A welding robot stands on a square steel column, 228.6 mm outside with 6.35 mm walls, welded between a 500 mm square floor plate and a 386 mm square top plate. The joint needs a stiffener in the middle of each column face, at the top and at the bottom, 3,200 a year in all; a weld bead with 3 mm legs already runs round the column there, and the top plate reaches 79 mm beyond the column. When the arm stops hard it tips the column with 3,500 N m, and two opposite stiffeners should be able to carry that alone, about 12 kN each.

The stiffener ties a plate to a column face, so a flat triangle welded along two edges does the job. I cut it by laser from 9.53 mm S235, which welds readily to both neighbours, and one shape serves top and bottom.

It runs 170 mm up the column and 66 mm out along the plate, which leaves 13 mm to the top plate's edge. The straight weld edge on the plate is 58 mm after the corners are rounded: 12,000 / (58 × 9.53) = 22 MPa. Along the column the stress is lower still.

The inner corner has a 6 mm radius, so the piece sits over the 3 mm bead without grinding. Both far ends are cut off 12 mm wide. A sharp point would burn away under the arc, and the blunt end lets the weld run round it.

The part in build123d (millimetres):

```python
"""Gusset."""

import math
from collections import namedtuple
from build123d import *

ROUGH_EDGE = 1
X, Y, Z = Vector(1, 0, 0), Vector(0, 1, 0), Vector(0, 0, 1)
CUT = Mode.SUBTRACT


def facing(at, out):
    """The plane through a point that looks along out."""
    return Plane(at, x_dir=Y if abs(out.X) > 0.9 else X, z_dir=out)


def corners(points):
    """The corner circles (u, v, r) of an anticlockwise polygon of (u, v, radius); r is negative in a hollow corner."""
    circles = []
    for before, here, after in zip(points[-1:] + points[:-1], points, points[1:] + points[:1]):
        a, b, c = (Vector(*p[:2]) for p in (before, here, after))
        one, two = (b - a).normalized(), (c - b).normalized()
        r = math.copysign(here[2], one.cross(two).Z)
        centre = b + Z.cross(one + two) * (r / (1 + one.dot(two)))
        circles.append((centre.X, centre.Y, r))
    return circles


def oblong(u0, u1, v0, v1, r):
    return corners([(u0, v0, r), (u1, v0, r), (u1, v1, r), (u0, v1, r)])


def band(circles, grow=0.0):
    """The outline that runs anticlockwise round the circles, moved outward by grow."""
    rims = [(Vector(u, v), r + grow) for u, v, r in circles]
    if len(rims) == 1:
        return Wire.make_circle(rims[0][1], Plane(rims[0][0]))
    normals = []
    for (a, ra), (b, rb) in zip(rims, rims[1:] + rims[:1]):
        way, s = (b - a).normalized(), (ra - rb) / (b - a).length
        normals.append(way * s + way.cross(Z) * math.sqrt(1 - s * s))
    edges = []
    for k, (centre, r) in enumerate(rims):
        come, go, (ahead, r_ahead) = normals[k - 1], normals[k], rims[(k + 1) % len(rims)]
        edges.append(Edge.make_tangent_arc(centre + come * r, Z.cross(come), centre + go * r))
        edges.append(Edge.make_line(centre + go * r, ahead + go * r_ahead))
    return Wire(edges)


def slab(planes, circles, levels, first=0, last=0):
    """An outline carried through levels (place, grow), with its first and last edge rounded."""
    levels = [v if isinstance(v, tuple) else (v, 0) for v in levels]
    solid = Solid.make_loft([planes(w) * band(circles, grow) for w, grow in levels], ruled=True)
    for r, (w, _) in ((first, levels[0]), (last, levels[-1])):
        if r:
            solid = solid.fillet(r, edges_on(solid, planes(w)))
    return solid


def edges_on(shape, plane):
    return [e for e in shape.edges() if all(abs(plane.to_local_coords(e @ t).Z) < 1e-3 for t in (0, 0.4, 1))]


def rod(at, way, d, length):
    return Solid.make_cylinder(d / 2, length, facing(at, way))


def turned(profile, plane=Plane.XY):
    """A closed profile of (radius, height) or (radius, height, corner radius), revolved about the plane's axis."""
    face = Face(Wire.make_polygon([(p[0], 0, p[1]) for p in profile]))
    for r, h, corner in (p for p in profile if len(p) == 3):
        face = face.fillet_2d(corner, [face.vertices().sort_by_distance((r, 0, h))[0]])
    return Solid.revolve(face, 360, Axis.Z).transform_shape(plane.reverse_transform)


def stepped(steps, z):
    """The (radius, height) line of steps (diameter, up to height) that starts at z."""
    line = []
    for d, top in steps:
        line += [(d / 2, z), (d / 2, top)]
        z = top
    return line


Flat = namedtuple("Flat", "name at out size corner above", defaults=(25, 8))
Seat = namedtuple("Seat", "name at out d depth rough above lead", defaults=(0, 0, 0, 0))
Bevel = namedtuple("Bevel", "name at out side size length")  # at is the middle of the edge between the faces that look along out and side
Rim = namedtuple("Rim", "name at out outline size mouth", defaults=(ROUGH_EDGE, False))  # the chamfer round the outline of a face, or round the mouth of a hole in it


def hole_profile(h):
    drill = round(h.d - 0.2 * h.ream, 1)
    bottom = h.depth + 1.5 * h.ream
    steps = [h.sink] * bool(h.sink) + [(h.tap, h.thread)] * bool(h.tap) + [(h.d, h.depth)] * h.ream + [(drill, bottom)]
    return [(0, h.above), *stepped([(d, -deep) for d, deep in steps], h.above), (0, -bottom - 0.3 * drill * (not h.flat))]


def machine(cuts):
    """Takes the machined features out of the part that is being built."""
    for c in cuts:
        if isinstance(c, Flat):
            u, v = c.size[0] / 2, c.size[1] / 2
            add(slab(facing(c.at, c.out).offset, oblong(-u, u, -v, v, c.corner), (0, c.above)), mode=CUT)
        elif isinstance(c, Seat):
            r = c.d / 2
            mouth = [(r + c.lead, 0), (r, -c.lead)] if c.lead else [(r, c.above)]
            add(turned([(0, c.above), *mouth, (r, -c.depth), (0, -c.depth)], facing(c.at, c.out)), mode=CUT)
        elif isinstance(c, Bevel):
            along = c.out.cross(c.side) * c.length
            corner = Vector(c.at) - along / 2
            add(Solid.extrude(Face(Wire.make_polygon([corner, corner - c.out * c.size, corner - c.side * c.size])), along), mode=CUT)
        elif isinstance(c, Rim):
            planes, s = facing(c.at, c.out).offset, c.size
            if c.mouth:
                add(slab(planes, c.outline, [(-2 * s, -s), (s, 2 * s)]), mode=CUT)
            else:
                add(slab(planes, c.outline, [(-2 * s, 2 * s), (0, 2 * s)]) - slab(planes, c.outline, [(-2 * s, s), (0, -s)]), mode=CUT)
        else:
            add([turned(hole_profile(c), facing(p, c.out)) for p in c.spots], mode=CUT)


GUSSET = (66, 170, 9.53)
Plate = namedtuple("Plate", "thickness outline holes windows cuts", defaults=((), (), ()))
GUSSET_PLATE = Plate(GUSSET[2], corners([(0, 0, 6), (GUSSET[0], 0, 2), (GUSSET[0], 12, 3), (12, GUSSET[1], 3), (0, GUSSET[1], 2)]))
plate = GUSSET_PLATE

with BuildPart() as part:
    extrude(Face(band(plate.outline)), plate.thickness, dir=Z)
    for u, v, d in plate.holes:
        add(rod((u, v, 0), Z, d, plate.thickness), mode=CUT)
    for opening in plate.windows:
        extrude(Face(band(opening)), plate.thickness, dir=Z, mode=CUT)
    machine(plate.cuts)

result = part.part
```
